Please design the rear bearing block of a passive cardan joint. It also has to limit the swing.

Datum: the pivot axis, x across, y up. The block stands on a plate at y = -14, with M4 screws at x = ±22 and 3 mm dowels at x = ±36. It holds a 10 x 22 x 6 bearing, pressed in from the outer face.

A neighbouring bracket, 12 mm thick, starts 9 mm outside that face and turns about the same axis. Its top is an arc of radius 109, centred 99 below the axis. Bought rubber sleeves, 20 mm in diameter on 8 mm pins, must meet this arc after 40 degrees at the +x end and 50 at the -x end.

A mast swings over the block. Above y = 20, stay between 15 and 43 mm from the centre line on either side.

Loads: 200 N on the bearing, 500 N on a sleeve. Outdoors, ten a year.

The stops fix the shape. I put both pins 51 mm from the axis. There, a 20 mm sleeve touches the bracket's arc when its centre is 10 degrees above horizontal. Adding the swing puts the pins 50 degrees up on the +x side and 60 degrees up on the other.

Two horns carry them, 16 mm wide with round ends, which leaves 4 mm of metal round each hole. The horns lie between 17 and 41 mm from the centre line, so the mast passes between them. A sleeve meets the bracket about 14 mm outside the block's face, so 500 N bends the horn over its 12 mm thickness: 500 x 20 / 384 = 26 MPa, or twice that beside the pin's hole. That is low for 7075.

The block is 12 mm thick: 6 mm for the bearing, and a shoulder behind it with an 18 mm bore. Its foot is 100 mm long to take screws and dowels. Everything but the foot's holes is milled, bored and reamed flat, so bearing and pins keep their positions to each other. The foot is then drilled in a jig.

The model, in build123d:

```python
"""Stop block. The rear bearing block. Its two horns carry the outer cardan's buffers, and the mast swings between them."""

from math import asin, copysign, cos, degrees, radians, sin, tan
from typing import NamedTuple
from build123d import *

OUTER_RANGE = (-40, 50)
PITCH = {2.5: 0.45, 3: 0.5, 4: 0.7, 5: 0.8, 6: 1}
LEAD_IN = 0.4
PIN_PRESS = 0.02  # holes for m6 pins are reamed so much under size
CARDAN_BEARING, TILT_BEARING, PAN_BEARING, ROLL_BEARING = (10, 22, 6), (20, 32, 7), (40, 52, 7), (139.7, 152.4, 6.35)
SEAT_FITS = {CARDAN_BEARING: -0.02, PAN_BEARING: -0.04, TILT_BEARING: 0.01, ROLL_BEARING: 0.08}  # pressed: P7; slid in and clamped: H7, F8
AXIS_RISE = 14  # the pivot axis above the plate
BLOCK_T, BRACKET_L, BRACKET_CREST, BLOCK_L, BLOCK_CREST, BLOCK_END = 12, 120, 10, 100, 17, 6
BLOCK_SCREWS, BLOCK_DOWELS = (-22, 22), (-36, 36)
CARDAN_BUFFER_D = 20
CARDAN_BUFFER_AT = 51
CARDAN_PIN_D = 8
HORN_R = 8
HORN_FOOT = 33


class Holes(NamedTuple):
    """Like holes that go into a face. kind: drill, flat (flat-bottomed), tap, ream or bore."""

    face: Plane
    points: list
    d: float
    depth: float
    kind: str = "drill"
    blind: bool = False
    fine: float = 0
    sink: float = 0
    point: float = 140

    @property
    def pitch(self):
        return self.fine or PITCH[self.d]

    @property
    def drill_d(self):
        return round(self.d - 0.21, 1) if self.kind == "ream" else round(self.d - (self.pitch if self.kind == "tap" else 0), 2)

    @property
    def drill_depth(self):
        return self.depth + (3 * self.pitch if self.blind and self.kind == "tap" else 0)


DOWN = (Align.CENTER, Align.CENTER, Align.MAX)
CUT, CENTRE = Mode.SUBTRACT, [(0, 0)]


def polar(r, angle):
    return r * cos(radians(angle)), r * sin(radians(angle))


def level(z):
    return Plane.XY.offset(z)


def from_top(z, points, *sizes, **more):
    return Holes(level(z), points, *sizes, **more)


def from_side(angle, distance, points, *sizes, **more):
    """Holes in the face, parallel to z, that looks toward angle (-90 is the foot's underside); their points are (to the right, z) as one faces it with z up."""
    return Holes(Plane((*polar(distance, angle), 0), (*polar(1, angle + 90), 0), (*polar(1, angle), 0)), points, *sizes, **more)


def seats(holes, rise=0):
    return [holes.face.location * Pos(x, y, rise) for x, y in holes.points]


def drill(*sets):
    """Cuts holes in the part that is being built."""
    for h in sets:
        with Locations(*seats(h)):
            Cylinder(h.d / 2, h.depth, align=DOWN, mode=CUT)
            if h.sink:
                Cone(h.d / 2 - 0.1, h.sink / 2, (h.sink - h.d) / 2 + 0.1, align=DOWN, mode=CUT)
            if h.drill_depth > h.depth:
                Cylinder(h.drill_d / 2, h.drill_depth, align=DOWN, mode=CUT)
        if h.blind and h.kind in ("drill", "tap", "ream"):
            with Locations(*seats(h, -h.drill_depth)):
                Cone(0, h.drill_d / 2, h.drill_d / 2 / tan(radians(h.point / 2)), align=DOWN, mode=CUT)


def pad(sketch, start, end, mode=Mode.ADD, on=Plane.XY):
    """Extrudes a sketch between two heights over a plane, in the part that is being built."""
    extrude(sketch.moved(on.offset(start).location), amount=end - start, dir=on.z_dir, mode=mode)


def discs(points, d):
    with BuildSketch() as s, Locations(*points):
        Circle(d / 2)
    return s.sketch


def outline(points, r=0):
    clockwise = sum(a[0] * b[1] - a[1] * b[0] for a, b in zip(points, [*points[1:], points[0]])) < 0
    with BuildSketch() as s:
        Polygon(*(points[::-1] if clockwise else points), align=None)
        if r:
            fillet(s.vertices(), r)
    return s.sketch


def inner_corners(sketch):
    found = []
    for face in sketch.faces():
        for v in face.vertices():
            at = Vector(v)
            ways = [e.tangent_at(t) * (1 - 2 * t) for e in face.edges() for t in (0, 1) if (e.position_at(t) - at).length < 1e-4]
            if (middle := ways[0] + ways[1]).length > 0.05 and not face.is_inside(at + middle.normalized() * 0.05):
                found.append(v)
    return found


FOOT_SCREWS = from_side(-90, AXIS_RISE, [(x, -BLOCK_T / 2) for x in BLOCK_SCREWS], 4, 10, "tap", True)
FOOT_DOWELS = from_side(-90, AXIS_RISE, [(x, -BLOCK_T / 2) for x in BLOCK_DOWELS], 3 - PIN_PRESS / 2, 7, "ream", True)


def bearing_seat(face, bearing):
    return Holes(face, CENTRE, round(bearing[1] + SEAT_FITS[bearing], 2), bearing[2], "bore", True, sink=bearing[1] + 2 * LEAD_IN)


ARCH_RISE = BRACKET_CREST + AXIS_RISE - BLOCK_END
ARCH_R = (BRACKET_L**2 / 4 + ARCH_RISE**2) / (2 * ARCH_RISE)
ARCH_DROP = ARCH_R - BRACKET_CREST
BUFFER_LANDING = degrees(asin(((ARCH_R + CARDAN_BUFFER_D / 2) ** 2 - CARDAN_BUFFER_AT**2 - ARCH_DROP**2) / (2 * CARDAN_BUFFER_AT * ARCH_DROP)))  # a buffer on the bracket's arch stands so far above the axis
BLOCK_SEAT = bearing_seat(level(0), CARDAN_BEARING)
BLOCK_PINS = from_top(0, [polar(CARDAN_BUFFER_AT, BUFFER_LANDING - OUTER_RANGE[0]), polar(CARDAN_BUFFER_AT, 180 - BUFFER_LANDING - OUTER_RANGE[1])], CARDAN_PIN_D - PIN_PRESS, BLOCK_T, "ream")


def cardan_block(side):
    with BuildPart() as part:
        pad(side, -BLOCK_T, 0)
        pad(discs(CENTRE, CARDAN_BEARING[1] - 4), -BLOCK_T, 0, CUT)
        drill(BLOCK_SEAT, FOOT_SCREWS, FOOT_DOWELS)
    return part.part


def block_outline():
    half = [(BLOCK_L / 2, -AXIS_RISE), (BLOCK_L / 2, BLOCK_END - AXIS_RISE), (9, BLOCK_CREST)]
    with BuildSketch() as side:
        add(outline(half + [(-x, y) for x, y in half[::-1]]))
        fillet(side.vertices().group_by(Axis.Y)[-1], 7)
    return side.sketch


with BuildSketch() as side:
    add(block_outline())
    for x, y in BLOCK_PINS.points:
        foot = copysign(HORN_FOOT, x), HORN_R - AXIS_RISE + 1
        SlotCenterPoint(((x + foot[0]) / 2, (y + foot[1]) / 2), (x, y), 2 * HORN_R)
    fillet(inner_corners(side.sketch_local), 4.2)
with BuildPart() as part:
    add(cardan_block(side.sketch))
    drill(BLOCK_PINS)

result = part.part
```
